On a gearmotor's output shaft, two ball bearings 35 x 72 x 17 stand apart, and something must keep their inner rings at the same distance as their outer rings. The front bearing's inner ring ends at z = 0 and the rear one's begins at z = 14; a housing shoulder of 65 mm bore, also 14 long, parts the outer rings. The journal between them is 35.01 mm across, and the inner rings' lands measure about 46.8. The part turns with the shaft at 187.5 rpm and passes at most 1,420 N of working thrust, but must stand 10 kN when the front bearing is pressed home. We build 2,000 units a year.

A plain turned ring does this. Its length is what counts: 14 mm, matched to the housing's shoulder, because a longer or shorter ring would load the two bearings against each other. The bore is 35.2 mm, so it slips over the 35.01 mm journal without a press.

I make the outside 42 mm. That stays inside the 46.8 mm lands, so the ring touches only the inner rings and never the seals. The inner rings' corners are cut back by about 1 mm at the bore, so they touch the end faces only from 37 mm out to the chamfer at 41.4 mm. That is about 270 mm², and 10 kN gives 37 MPa, which C45 takes without hardening. All edges are broken by 0.3 mm, so that no burr holds a bearing off its face.

The model, in CadQuery:

```python
"""Bearing spacer."""

import cadquery as cq

EDGE = 0.3  # broken edge
OUTPUT_BEARING = (35, 72, 17, 9)  # 6207
BORE = 0
SPACER_L = 14
SHOULDER_D = 42

result = (
    cq.Workplane("XY")
    .circle(SHOULDER_D / 2)
    .circle((OUTPUT_BEARING[BORE] + 0.2) / 2)
    .extrude(SPACER_L)
    .edges("%CIRCLE")
    .chamfer(EDGE)
)
```
